The seal in a screw cap for sample tubes sits in a ring-shaped groove under the cap's roof and is pressed by the tube's rim. The roof is the datum, with depths measured down from it.

- Inner wall of the groove: a plug, Ø8.3 mm down to 1 mm depth, then tapering to Ø7.9 mm at 2.5 mm, where the seal is pushed on.
- Outer wall: Ø11.3 mm, with a thread ridge reaching in to Ø10.5 mm that the seal must pass on its way in.
- The tube's rim, flat from Ø8.9 to Ø9.9 mm, turns as it closes and comes to rest at 0.8 mm depth.
- Hold a 95 kPa pressure difference.
- Stay in the cap when it is opened, without glue.
- Stand 121 °C, 25 kGy gamma, ethanol and bleach, and storage in vapour at -196 °C.
- 5 million a year.

Silicone takes the autoclave and stays soft further into the cold than most rubbers, though sealing at -196 °C has to be tested.

I make it a flat ring 1 mm thick. The rim stops at 0.8 mm, so the squeeze is 20%. The hole is Ø8 mm, which the Ø8.3 mm plug stretches by about 4%; that grip keeps the ring in the cap. The plug's Ø7.9 mm tip enters freely.

The outside is Ø9.9 mm as moulded and about Ø10.1 mm once stretched. It therefore passes the Ø10.5 mm ridge and still covers the whole rim. Squeezed, it spreads to about Ø10.5 mm and fills some 73% of the groove, ridge not counted, so the rubber has somewhere to go.

At 0.95 mm wide the ring is too narrow to cut with a steel-rule die, so it is compression moulded. The mould parts at mid height, which keeps flash off both sealing faces, and the edges are rounded to 0.1 mm.

CAD program (build123d, mm):

```python
"""Seal washer, as moulded. z = 0 is the face towards the tube's rim; z points up to the cap's roof, which the top face touches."""

from build123d import *

SEAL_OD, SEAL_ID, SEAL_H, SEAL_R = 9.9, 8, 1, 0.1  # its flat section and free size

with BuildPart() as washer:
    with BuildSketch():
        Circle(SEAL_OD / 2)
        Circle(SEAL_ID / 2, mode=Mode.SUBTRACT)
    extrude(amount=SEAL_H)
    fillet(washer.edges().filter_by(GeomType.CIRCLE), SEAL_R)

result = washer.part
```
